This cap closes the top of a pool robot's tail and carries its two controls. Datum: floor z 0, front-wheel axis y 0, y rearward, x from the centre, mm.

It sits on the body's rim, a plane from (y 150, z 203) to (y 266, z 220.5), about 200 wide at y 130 and ending at y 267. Screws come up through the body at (±38, 186) and (±22, 237), z 200. A removable lid ends in front of it, on a plane that rises rearward at 52° from y 106, z 147.

The time dial turns at x 0, y 211. It is 39.2 across, with a 44 mm flange under the cap whose top is at z 228.5. A spring pushes it up, and two 0.5 mm ridges on the flange must hold it at four settings 45° apart, the first at 202.5° from +x. The dial's window screws on from below at (±33.5, 211), z 222. An M12 power switch faces forward under the lid at x -56, z 214.5, y 174. Air must escape as the robot sinks. Sun and chlorine; 20,000 a year.

The cap stands in the sun, so it is ASA, moulded with 2.5 mm walls, and it parts along its seat. Every screw comes from below, which leaves the top clean: four bosses reach down to z 200 and two shorter ones to z 222.

The dial's hole is 39.8 mm at its foot, about 0.3 clear all round. A collar round it stops the flange. Eight notches under the collar, 45° apart, take the two opposite ridges at every setting, so the detent needs no extra piece. Four ticks on the top mark the times.

A front wall at y 174 carries the switch in a 12.1 mm hole, behind the lid's seam, so the knob is covered when the lid is on. Above it a 12 x 3 mm vent lets the air out, hidden by the lid. Both are formed by pins on one slide.

The model, in CadQuery:

```python
"""Tail cap."""

from math import hypot, radians, tan
import cadquery as cq

SIDES = (1, -1)
wall = 2.5
draft = 0.6
dial_y, dial_top, dial_d = 211, 243, 39
deck_z = 147
seam_y, seam_angle = 106, 52  # the lid parts from the tail along this plane
cap_seat = ((150, 203), (266, 220.5))
cap_screws, bridge_z = [(38, 186), (22, 237)], 200  # the bridge across the neck carries the tail cap
cap_columns = [
    ((0, 267), (0, 257)), ((32, 257), (26, 248)), ((59, 229), (49, 224)), ((79, 192), (63, 190)), ((93, 160), (72, 160)), ((100, 130), (77, 130)),
]
cap_field = [(135, 237, 8), (172, 235.7, 8), (210, 233.8, 8), (245, 231.2, 8), (280, 227.5, 8)]
cap_wall_y = 174
switch_at = (-56, 214.5)
dial_seat = 225
dial_ears = 33.5
dial_start = 202.5
dial_turn = 135
dial_marks = [dial_start + dial_turn * k / 3 for k in range(4)]
ear_z = -3
UP = (0, 0, 1)


def slab(points, x0, x1):
    """The (y, z) outline, run across from x0 to x1."""
    return cq.Workplane("YZ", origin=(x0, 0, 0)).polyline(points).close().extrude(x1 - x0)


def block(x0, x1, y0, y1, z0, z1):
    return cq.Workplane("XY").box(x1 - x0, y1 - y0, z1 - z0, centered=False).translate((x0, y0, z0))


def cone(at, way, length, d0, d1):
    """A boss, peg or hole from at along way, d0 across at its start and d1 at its end."""
    return cq.Workplane(obj=cq.Solid.makeCone(d0 / 2, d1 / 2, length, cq.Vector(*at), cq.Vector(*way)))


def pilot(at, way, depth, d=2.8):
    """A cored hole for a tapping screw, d across at its mouth."""
    return cone(at, way, depth, d, d - 2 * depth * tan(radians(draft)))


def level(line, y):
    """The height at y of the straight line through two (y, z) points."""
    (y0, z0), (y1, z1) = line
    return z0 + (z1 - z0) * (y - y0) / (y1 - y0)


def seam_at(z):
    return seam_y + (z - deck_z) / tan(radians(seam_angle))


def sculpt(rows, normals, inset=0):
    """A loft through flat rows of points. Each row runs counter-clockwise and is closed by a line.
    With inset it is the room inside a wall of that thickness."""

    def rate(points, k):
        total = cq.Vector(0, 0, 0)
        for a, b in zip(points[max(k - 1, 0):], points[max(k, 1):k + 2]):
            step = b - a
            total = total + step * (1 / step.Length**2)
        return total.normalized()

    def moved(i, k):
        up, flat = rate([row[k] for row in rows], i), normals[i]
        normal = rate(rows[i], k).cross(up).normalized()
        way = normal - flat * normal.dot(flat)
        return rows[i][k] - way * (inset / way.dot(way))

    middle, run = rows[len(rows) // 2], [0.0]
    for p, q in zip(middle, middle[1:]):
        run.append(run[-1] + (q - p).Length)

    wires = []
    for i, row in enumerate(rows):
        points = [moved(i, k) for k in range(len(row))] if inset else row
        wires.append(cq.Wire.assembleEdges([
            cq.Edge.makeSpline(points, parameters=run),
            cq.Edge.makeLine(points[-1], points[0]),
        ]))
    return cq.Workplane(obj=cq.Solid.makeLoft(wires))


def across(half):
    """A row of points from the +X side through the middle to the -X side, from its half that starts in the middle."""
    return [*(cq.Vector(*p) for p in reversed(half)), *(cq.Vector(-p[0], *p[1:]) for p in half if p[0])]


def canopy(columns, planes, inset, bow=0.7):
    """The shoulder that leans in from a rim to a crest, through rows on planes (z at y = 0, slope)."""
    rows = []
    for z0, slope in planes:
        half = []
        for rim, crest in columns:
            rim, run = cq.Vector(*rim), cq.Vector(*crest) - cq.Vector(*rim)
            t = (z0 + slope * rim.y - rim.z) / (run.z - slope * run.y)
            p = rim + run * (bow * t if t < 0 else bow * t + (1 - bow) * t * t if t < 1 else 1 + (2 - bow) * (t - 1))
            half.append((p.x, p.y, z0 + slope * p.y))
        rows.append(across(half))
    return sculpt(rows, [cq.Vector(0, -slope, 1).normalized() for _, slope in planes], inset)


def field(rows, inset):
    """All that lies under a crowned top."""
    wires = []
    for k, (y, z, fall) in enumerate(rows):
        a, b = rows[max(k - 1, 0)], rows[min(k + 1, len(rows) - 1)]
        z -= inset * hypot(1, (b[1] - a[1]) / (b[0] - a[0]))
        right, left = cq.Vector(105, y, z - fall), cq.Vector(-105, y, z - fall)
        low_left, low_right = cq.Vector(-105, y, 130), cq.Vector(105, y, 130)
        wires.append(cq.Wire.assembleEdges([
            cq.Edge.makeThreePointArc(right, cq.Vector(0, y, z), left),
            cq.Edge.makeLine(left, low_left),
            cq.Edge.makeLine(low_left, low_right),
            cq.Edge.makeLine(low_right, right),
        ]))
    return cq.Workplane(obj=cq.Solid.makeLoft(wires))


def behind_seam():
    return slab([(seam_at(130), 130), (300, 130), (300, 260), (seam_at(260), 260)], -140, 140)


def cap_body(inset=0):
    crest = ((160, 232.5), (257, 229.5))
    columns = [((*rim, level(cap_seat, rim[1])), (*top, level(crest, top[1]))) for rim, top in cap_columns]
    planes = []
    for t in (-0.2, 0.15, 0.5, 0.85, 1.25):
        z0, z1 = ((1 - t) * level(cap_seat, y) + t * level(crest, y) for y in (0, 1))
        planes.append((z0, z1 - z0))
    body = canopy(columns, planes, inset, 0.35).intersect(field(cap_field, inset))
    if inset:
        return body
    return body.edges().filter(lambda e: e.Length() > 250).sort(lambda e: e.Center().z)[-1].fillet(6)


def cap_bosses():
    return [
        *((s * x, y, bridge_z) for x, y in cap_screws for s in SIDES),
        *((s * dial_ears, dial_y, dial_seat + ear_z) for s in SIDES),
    ]


def wall_holes(past=1):
    """In the tail cap's front wall: the switch's hole, and over it a vent that the lid hides."""
    x, z = switch_at
    depth = 3 + past
    grow = depth * tan(radians(1))
    switch = cone((x, cap_wall_y + 3, z), (0, -1, 0), depth, 12.1, 12.1 + 0.04 * depth)
    near = cq.Sketch().rect(12, 3).vertices().fillet(1.4)
    far = cq.Sketch().rect(12 + 2 * grow, 3 + 2 * grow).vertices().fillet(1.4 + grow)
    vent = (
        cq.Workplane("XZ", origin=(x + 3, cap_wall_y + 3, z + 13.5))
        .placeSketch(near, far.moved(cq.Location(cq.Vector(0, 0, depth))))
        .loft(ruled=True)
    )
    return switch, vent


def dial_detent(grow=0):
    """A ridge on the dial's flange; the spring holds it in a notch of the collar, and 0.1 N m turns it out."""
    return slab([(-1 - grow, 3.4), (1 + grow, 3.4), (0.1 + grow / 2, 4 + grow), (-0.1 - grow / 2, 4 + grow)], 20.2 - 8 * grow, 21.8 + 8 * grow)


cap = cap_body().cut(cap_body(wall))
cap = cap.cut(slab([(100, 100), (300, 100), (300, level(cap_seat, 300) + 0.2), (100, level(cap_seat, 100) + 0.2)], -140, 140))

# Front wall with the power switch, and the collar round the dial
inside = field(cap_field, wall / 2)
front = slab([(cap_wall_y + 0.3, bridge_z), (cap_wall_y + 2.2, bridge_z), (cap_wall_y + 2.65, 240), (cap_wall_y - 0.15, 240)], -95, 95)
upper = front.intersect(cap_body(wall / 2)).intersect(block(-95, 95, 0, 300, level(cap_seat, cap_wall_y) + 0.6, 250))
lower = front.intersect(block(-78, 78, 0, 300, 0, 212))
cap = cap.union(upper.union(lower)).intersect(behind_seam())
cap = cap.union(cone((0, dial_y, dial_seat + 3.5), UP, 12, 44, 44.4).intersect(inside))
cap = cap.cut(cone((0, dial_y, dial_seat), UP, 15, dial_d + 0.9, dial_d + 0.6))
for hole in wall_holes():
    cap = cap.cut(hole)

under_skin = field(cap_field, wall + 0.1)
for x, y, z in cap_bosses():
    low = z == bridge_z
    cap = cap.union(cone((x, y, z), UP, 40, 7 if low else 5.8, 7.9 if low else 6.7).intersect(inside))
    cap = cap.cut(pilot((x, y, z), UP, 40, 2.8 if low else 2.3).intersect(under_skin))

notch = dial_detent(0.1)
for k in range(8):
    cap = cap.cut(notch.rotate((0, 0, 0), UP, dial_start + 360 * k / 8).translate((0, dial_y, dial_seat)))

# A tick for each of the dial's four times
tick = block(23, 27, -0.5, 0.5, dial_seat, dial_top)
tick_floor = field(cap_field, 0.4)
for angle in dial_marks:
    cap = cap.cut(tick.rotate((0, 0, 0), UP, angle).translate((0, dial_y, 0)).cut(tick_floor))

result = cap
```
